This pinion takes the drive from a servo motor to the large gear at a robot's base. Measured from the motor's mounting face, the motor's 16 mm shaft has a shoulder at 6 mm and ends at 35 mm. Its key is 5 mm wide and stands 10.1 mm from the axis. The gear has 127 teeth of module 1.25 and 20° pressure angle, lies 95 mm away, and is 14 mm wide, from 25 to 39 mm. A 22 mm washer, screwed to the shaft's end, clamps the pinion against the shoulder. The pinion runs in grease in a pocket of 35 mm bore, 48 mm deep, at up to 3,900 rpm and 7 N·m peak. Make 400 a year.

The centre distance settles the teeth: 2 × 95 / 1.25 − 127 = 25. Their tips are 33.75 mm across and clear the pocket by 0.6 mm.

The toothed part runs from 24 to 40 mm, 1 mm past the gear on each side, so a small axial error doesn't shorten the contact. It also ends 5 mm beyond the shaft, so the washer presses on the pinion and not on the shaft. A plain hub of 26 mm reaches back to the shoulder.

At 7 N·m the tooth force is about 450 N, and root bending about 75 MPa. Wear at speed matters more, hence case-hardened 16MnCr5. The blank is turned and hobbed; the short step down to the hub gives the hob its way out. The 5 mm keyway is broached before hardening, and the bore ground after it, to remove distortion. Between keyway and tooth root 3.5 mm of steel remain.

The model, in FreeCAD:

```python
"""J1 pinion."""

import math

import FreeCAD as App
import Part
from FreeCAD import Vector

LEAD_IN = 0.5
KEYS = {6: (2, 1), 8: (3, 1.4), 14: (5, 2.3), 16: (5, 2.3), 19: (6, 2.8), 38: (6, 1.6)}  # by shaft diameter: the key's width, its depth in the hub; this pinion uses 16, which is to DIN 6885

MOTOR_750_SHAFT = 16
PILOT_HIGH = 3
J1_MOTOR_Z = 156
MODULE = 1.25
PINION_TEETH = 25
BACKLASH = 0.125
WHEEL_Z = 117
WHEEL_WIDE = 14


def polar(r, angle):
    return Vector(r * math.cos(math.radians(angle)), r * math.sin(math.radians(angle)), 0)


def spun(profile):
    """A solid of revolution from (radius, level)."""
    points = [Vector(r, 0, z) for r, z in profile]
    face = Part.Face(Part.makePolygon(points + points[:1]))
    return face.revolve(Vector(0, 0, 0), Vector(0, 0, 1), 360)


def block(x0, x1, y0, y1, z0, z1):
    return Part.makeBox(x1 - x0, y1 - y0, z1 - z0, Vector(x0, y0, z0))


def gear_face(teeth):
    """Involute teeth of 20 degrees, one of them on +x."""
    pitch = MODULE * teeth / 2
    base, root, tip = pitch * math.cos(math.radians(20)), pitch - 1.25 * MODULE, pitch + MODULE

    def involute(r):
        a = math.acos(min(base / r, 1))
        return math.tan(a) - a

    def half(r):
        return math.degrees((math.pi * MODULE - BACKLASH) / (4 * pitch) + involute(pitch) - involute(r))

    edges = []
    for k in range(teeth):
        middle = 360 * k / teeth
        rise, fall = ([polar(r, middle + s * half(r)) for r in (root, pitch, tip)] for s in (-1, 1))
        edges += [
            Part.Arc(*rise).toShape(),
            Part.LineSegment(rise[2], fall[2]).toShape(),
            Part.Arc(*fall[::-1]).toShape(),
            Part.LineSegment(fall[0], polar(root, middle + 360 / teeth - half(root))).toShape(),
        ]
    return Part.Face(Part.Wire(edges))


def keyway(shaft, start, end):
    wide, deep = KEYS[shaft]
    return block(0, shaft / 2 + deep, -wide / 2, wide / 2, start, end)


PINION_START = PILOT_HIGH + 3
PINION_FROM, PINION_TO = J1_MOTOR_Z - WHEEL_Z - WHEEL_WIDE - 1, J1_MOTOR_Z - WHEEL_Z + 1
HUB_R = 26 / 2
TIP_R = MODULE * (PINION_TEETH + 2) / 2
BORE_R = MOTOR_750_SHAFT / 2

# The blank's chamfers run on past the tips, so that only its cones trim the teeth
past = 1
blank = spun([
    (0, PINION_FROM),
    (TIP_R - LEAD_IN, PINION_FROM),
    (TIP_R + past, PINION_FROM + LEAD_IN + past),
    (TIP_R + past, PINION_TO - LEAD_IN - past),
    (TIP_R - LEAD_IN, PINION_TO),
    (0, PINION_TO),
])
teeth = gear_face(PINION_TEETH).extrude(Vector(0, 0, PINION_TO - PINION_FROM + 2))
teeth.translate(Vector(0, 0, PINION_FROM - 1))
teeth = teeth.common(blank)

hub = spun([
    (0, PINION_START),
    (HUB_R - LEAD_IN, PINION_START),
    (HUB_R, PINION_START + LEAD_IN),
    (HUB_R, PINION_FROM),
    (0, PINION_FROM),
])

bore = spun([
    (0, PINION_START),
    (BORE_R + LEAD_IN, PINION_START),
    (BORE_R, PINION_START + LEAD_IN),
    (BORE_R, PINION_TO - LEAD_IN),
    (BORE_R + LEAD_IN, PINION_TO),
    (0, PINION_TO),
])

pinion = teeth.fuse(hub).removeSplitter()
pinion = pinion.cut(bore)
pinion = pinion.cut(keyway(MOTOR_750_SHAFT, 0, PINION_TO)).removeSplitter()

result = pinion
Part.show(result)
```
